- The piece carries the right track's wheels, outboard of a mower's side wall.
- Datum: x forward, z up from the ground, y outward from the middle. Wall's outer face: y 290, available for x −320 to 260. Track centre: y 385.
- Idlers: 160 mm diameter at z 110. Their M12 axles slide from |x| 269 to 330.
- Roller: 134 mm diameter at x 0, z 97, on an M12 axle.
- All rims are 22 wide. The wheel packs need a 62 mm fork centred on the track.
- The fork's inner side is a separate 4 mm plate, located from this piece.
- A sprocket support stands on top at z 151, with M8 bolts at x −275, −193 and −111, y 406.
- Load: the whole machine, 1,470 N, on this track.
- Mud, stones, rain. 500 a year.

The wheels hang 95 mm outside the wall, so the full weight gives 1,470 × 0.095 = 140 Nm where the beam is welded on. Across 580 mm of 4 mm plate that is 90 MPa. S355 leaves room for shocks.

One laser-cut blank is folded to an angle. The three bolt holes for the sprocket support end 1.5 mm from the bend, which would pull them out of round, so they are drilled after folding. The flat top spans from the wall to y 420, and the upright, 74 deep, forms the outer side of the fork.

The wheels stand higher than the top, so it is opened for them. The roller has a 146 × 33 window, with 5.5 mm beside its rim. The idlers have 28 wide notches, open at the ends, whose inner ends stop the rims at |x| 269. The axle slots alone would allow 78 mm of travel; with the rims stopped there, 61 mm is left, up to |x| 330.

Four slots, 30.3 × 4.3, take tabs of the inner plate and locate it for welding; a gauge sleeve bolted in each fork sets the exact width. The front inner corner is cut away, as the wall ends at x 260.

The model, in CadQuery:

```python
"""Right beam."""

import cadquery as cq

PLATE = 4
CLEAR = {3: 3.4, 4: 4.5, 5: 5.5, 6: 6.6, 8: 9, 10: 11, 12: 13}  # clearance holes, ISO 273
TRACK_Y = 385
CARCASS = 17
LUG_H = 13
IDLER_R = 80
ROLLER_R = 67
IDLER_Z, ROLLER_Z = LUG_H + CARCASS + IDLER_R, LUG_H + CARCASS + ROLLER_R
SPROCKET_X = -193
FOOT_PITCH = 82
FOOT_BOLT_Y = 406
FRAME_Y = 290
WALL_TOE = 260
BEAM_Y, BEAM_TOP, BEAM_BOTTOM, BEAM_X, BEAM_END_R = 420, 151, 77, 320, 33
SLOT_X, SLOT_L = 291, 91
WINDOW_L, WINDOW_W, NOTCH_X, NOTCH_W = 146, 33, 193, 28
CHEEK_GAP = 2 * (BEAM_Y - PLATE - TRACK_Y)
CHEEK_TABS, CHEEK_TAB_L = (-250, -100, 100, 250), 30  # stand in slots of the beam, and are welded flush
CUT_PLAY = 0.3


def beam_side():
    """Side view of a beam, with the axle slots."""
    return (
        cq.Workplane("XY")
        .pushPoints([(0, BEAM_BOTTOM + BEAM_END_R)])
        .slot2D(2 * (BEAM_X + BEAM_END_R), 2 * BEAM_END_R)
        .pushPoints([(-SLOT_X, IDLER_Z), (SLOT_X, IDLER_Z)])
        .slot2D(SLOT_L, CLEAR[12])
        .pushPoints([(0, ROLLER_Z)])
        .circle(CLEAR[12] / 2)
    )


FOOT_BOLTS_X = [SPROCKET_X + k * FOOT_PITCH for k in (-1, 0, 1)]


def make_right_beam():
    """Here x points forward, y up from the ground and z outward; z = 0 is the inner face of the upright flange, 416 from the machine's middle."""
    fold, wall, middle = BEAM_TOP - 2 * PLATE, FRAME_Y - BEAM_Y + PLATE, -CHEEK_GAP / 2
    upright = beam_side().extrude(PLATE)
    flange = (
        cq.Workplane("YZ")
        .moveTo(BEAM_TOP, wall)
        .lineTo(BEAM_TOP, -PLATE)
        .tangentArcPoint((fold, PLATE), relative=False)
        .lineTo(fold - 1, PLATE)
        .lineTo(fold - 1, 0)
        .lineTo(fold, 0)
        .tangentArcPoint((fold + PLATE, -PLATE), relative=False)
        .lineTo(fold + PLATE, wall)
        .close()
        .extrude(BEAM_X, both=True)
    )
    openings = (
        cq.Workplane("XZ", origin=(0, BEAM_TOP, 0))
        .pushPoints([(0, middle)])
        .slot2D(WINDOW_L, WINDOW_W)
        .pushPoints([(-NOTCH_X - 100, middle), (NOTCH_X + 100, middle)])
        .slot2D(200, NOTCH_W)
        .pushPoints([(x, FOOT_BOLT_Y - BEAM_Y + PLATE) for x in FOOT_BOLTS_X])
        .circle(CLEAR[8] / 2)
        .pushPoints([(x, -CHEEK_GAP - PLATE / 2) for x in CHEEK_TABS])
        .rect(CHEEK_TAB_L + CUT_PLAY, PLATE + CUT_PLAY)
        .extrude(PLATE + 1)
    )
    corner = (
        cq.Workplane("XZ", origin=(0, BEAM_TOP, 0))
        .polyline([(WALL_TOE, wall), (BEAM_X, wall), (BEAM_X, wall + BEAM_X - WALL_TOE - 10)])
        .close()
        .extrude(PLATE + 1)
    )
    return upright.union(flange).cut(openings).cut(corner)


result = make_right_beam()
```
